- Front face of an indoor tote robot. It holds the status lamp and two push buttons, and closes the opening in the body shell.
- Datum: centre line, ground, and the front face of the steel bulkhead behind; mm.
- Shell opening: 394.6 wide, up to height 167.3. A rubber bumper ends at height 34.
- Visible surface continues the body: R370 in plan, 54.3 ahead of the bulkhead at the centre at height 64, leaning back 1 degree. It runs straight on to its foot; below height 56 the shell's skirt stands 2.5 proud of it.
- Screws come through the bulkhead at ±146, heights 58 and 144.
- Lamp lens 224 x 20 with round ends, centred at height 144. Its board's front face lies 16.3 ahead of the bulkhead, with screws at ±124.
- Stop button at 128 and start button at 92, both right of the centre line as seen from in front and at height 106, for 16 mm holes. The stop collar is 36 across. The buttons reach up to 34 behind their seat, through an opening in the bulkhead from 59 to 143 and from height 78 to 123.
- Buttons are struck by hand; 1,000 needed yearly.

A curved face with bosses, a pocket and a lamp window suits one moulding, and PC-ABS takes knocks on the stop button. The wall is 3.2 mm thick, or 2.2 mm in the sunk field, and follows the body's curve. The part is 394 mm wide, which leaves a seam of about 0.4 mm to the shell at each side.

The buttons need a flat seat on a curved face. They sit in a 78 x 42 mm pocket whose floor is 19.3 mm ahead of the bulkhead. That clears the 36 mm collar by 3 mm above and below. The pocket's sides lean 1 degree so that it leaves the mould.

A bezel stands 1.5 mm proud round the lamp. It is hollowed from behind, so the wall stays 3 mm there and doesn't sink. The field round it is 1 mm deep.

Four cored bosses reach back to the bulkhead for thread-forming screws, so none show in front. Two shorter ones carry the lamp board.

The model, in FreeCAD:

```python
"""Fascia. x runs forward from the wheel axle, which lies 269.66 behind the bulkhead's front face; y runs to the right as seen from in front, z up from the ground."""

import math
import FreeCAD as App
import Part
from FreeCAD import Vector

STEEL = 2.66
HALF_L = 324
END_R = 370
END_C = END_R - HALF_L  # an end's arc has its centre this far beyond the axle
WALL, LEAN, DRAFT = 3, 1, 0.6  # mouldings: wall, lean of the sides, least draft
INSIDE_R, STEP_R = 1.2, 0.5  # inside corners between two walls, and at the foot of a shallow step
RIM_Z = (20, 34)
WAIST_Z = 64
DECK_Z = 208
SEAM = 0.3
FASCIA_Y, FASCIA_Z = 197, 167
FIELD_Y, FIELD_Z, FIELD_DEEP = 188, (76, 162), 1
BAR_Z = 144
BEZEL = (354, 26)
BEZEL_OUT = 1.5
LIGHT_BAR = (224, 20)
POCKET, POCKET_Y, BUTTON_Z, POCKET_X = (78, 42), 110, 106, 289
STOP_Y, START_Y, BUTTON_HOLE = 128, 92, 16.2
FASCIA_BOSSES = [(s * 146, z) for z in (58, BAR_Z) for s in (1, -1)]
LAMP_X = 286
LAMP_SCREW_Y = 124
END_X = 267
END_OUT = END_X + STEEL
FORWARD = Vector(1, 0, 0)


def tan(degrees):
    return math.tan(math.radians(degrees))


def lean(z):
    return (z - WAIST_Z) * tan(LEAN)


def end_wall(inset):
    """All that lies behind the leaning end of the body, that far in from its surface."""
    radius, centre = END_R - inset, Vector(-END_C, 0, 0)
    cone = Part.makeCone(radius - lean(0), radius - lean(DECK_Z), DECK_Z, centre)
    cone.rotate(centre, Vector(0, 0, 1), 180)  # the cone's seam goes to the back
    return cone


def inset_at(vertex):
    """How far in from the surface of the leaning end a vertex lies."""
    return END_R - lean(vertex.Z) - math.hypot(vertex.X + END_C, vertex.Y)


def outline(x, y, z, w, h, r):
    """A rounded rectangle across x, or a slot if its ends are full half circles."""
    def at(u, v):
        return Vector(x, y + u, z + v)

    w, h = w / 2, h / 2
    a, b = w - r, h - r  # centres of the corners
    if b < 1e-6:
        curves = [
            Part.LineSegment(at(-a, -h), at(a, -h)),
            Part.Arc(at(a, -h), at(w, 0), at(a, h)),
            Part.LineSegment(at(a, h), at(-a, h)),
            Part.Arc(at(-a, h), at(-w, 0), at(-a, -h)),
        ]
    else:
        k = r * math.sqrt(0.5)
        curves = [
            Part.LineSegment(at(-a, -h), at(a, -h)),
            Part.Arc(at(a, -h), at(a + k, -b - k), at(w, -b)),
            Part.LineSegment(at(w, -b), at(w, b)),
            Part.Arc(at(w, b), at(a + k, b + k), at(a, h)),
            Part.LineSegment(at(a, h), at(-a, h)),
            Part.Arc(at(-a, h), at(-a - k, b + k), at(-w, b)),
            Part.LineSegment(at(-w, b), at(-w, -b)),
            Part.Arc(at(-w, -b), at(-a - k, -b - k), at(-a, -h)),
        ]
    return Part.Wire([curve.toShape() for curve in curves])


def plug(y, z, size, radius, x0, x1, draft):
    """A rounded rectangle, of that size at x0, drawn out to x1; with a positive draft it narrows on its way."""
    less = abs(x1 - x0) * tan(draft)
    radius = min(radius, size[1] / 2)
    ends = [outline(x, y, z, size[0] - 2 * d, size[1] - 2 * d, radius - d) for x, d in ((x0, 0), (x1, less))]
    return Part.makeLoft(ends, True, True)


SHELL_FOOT = RIM_Z[1] + SEAM


def end_x(y, z, inset):
    return math.sqrt((END_R - inset - lean(z)) ** 2 - y**2) - END_C


def screw_bosses(part, spots, x0, d, pilot, surface=0):
    """Cored bosses from x0 to the back of an end wall, for thread-forming screws."""
    for y, z in spots:
        length, foot = end_x(y, z, surface + WALL) - x0, Vector(x0, y, z)
        grow = length * tan(DRAFT)
        boss = Part.makeCone(d / 2, d / 2 + 2 * grow, 2 * length, foot, FORWARD)
        part = part.fuse(boss.common(end_wall(surface + 1.2))).removeSplitter()
        part = part.cut(Part.makeCone(pilot / 2, pilot / 2 - grow, length - 1, foot, FORWARD))
    return part


def bar_shape(size, grow, draft):
    return plug(0, BAR_Z, (size[0] + 2 * grow, size[1] + 2 * grow), size[1], 270, 340, draft)


def button_pocket(wall=0):
    return plug(POCKET_Y, BUTTON_Z, (POCKET[0] + 2 * wall, POCKET[1] + 2 * wall), POCKET[1], POCKET_X - wall, 340, -LEAN)


def fascia_room():
    back, bar_back = WALL + 0.2, WALL - BEZEL_OUT
    room = end_wall(back)
    room = room.fuse(bar_shape(BEZEL, -2.2, DRAFT).common(end_wall(bar_back))).removeSplitter()
    room = room.cut(button_pocket(WALL)).removeSplitter()

    # the rim of the step behind the bezel, and the rim around the button pocket
    def on_bar_rim(v):
        return abs(inset_at(v) - bar_back) < 0.01

    def on_pocket_rim(v):
        return abs(inset_at(v) - back) < 0.01 and WAIST_Z < v.Z < BAR_Z - BEZEL[1] / 2

    rims = [e for e in room.Edges if all(map(on_bar_rim, e.Vertexes)) or all(map(on_pocket_rim, e.Vertexes))]
    return room.makeFillet(STEP_R, rims)


fascia = plug(0, (SHELL_FOOT + FASCIA_Z) / 2, (2 * FASCIA_Y, FASCIA_Z - SHELL_FOOT), 5, 255, 340, 0)
fascia = fascia.common(end_wall(0))
field = plug(0, sum(FIELD_Z) / 2, (2 * FIELD_Y, FIELD_Z[1] - FIELD_Z[0]), 14, 260, 340, -DRAFT)
fascia = fascia.cut(field.cut(end_wall(FIELD_DEEP)))
fascia = fascia.fuse(bar_shape(BEZEL, 0.8, DRAFT).common(end_wall(-BEZEL_OUT))).removeSplitter()
fascia = fascia.cut(button_pocket()).removeSplitter()
pocket_floor = [e for e in fascia.Edges if all(abs(v.X - POCKET_X) < 0.01 for v in e.Vertexes)]
fascia = fascia.makeFillet(INSIDE_R, pocket_floor)
fascia = fascia.cut(fascia_room())
fascia = fascia.cut(bar_shape(LIGHT_BAR, -0.4, -DRAFT))
for y in (STOP_Y, START_Y):
    fascia = fascia.cut(Part.makeCylinder(BUTTON_HOLE / 2, WALL, Vector(POCKET_X - WALL, y, BUTTON_Z), FORWARD))
fascia = screw_bosses(fascia, FASCIA_BOSSES, END_OUT, 7, 2.8)
fascia = screw_bosses(fascia, [(s * LAMP_SCREW_Y, BAR_Z) for s in (1, -1)], LAMP_X, 6, 2.3)

result = fascia.removeSplitter()
Part.show(result)
```
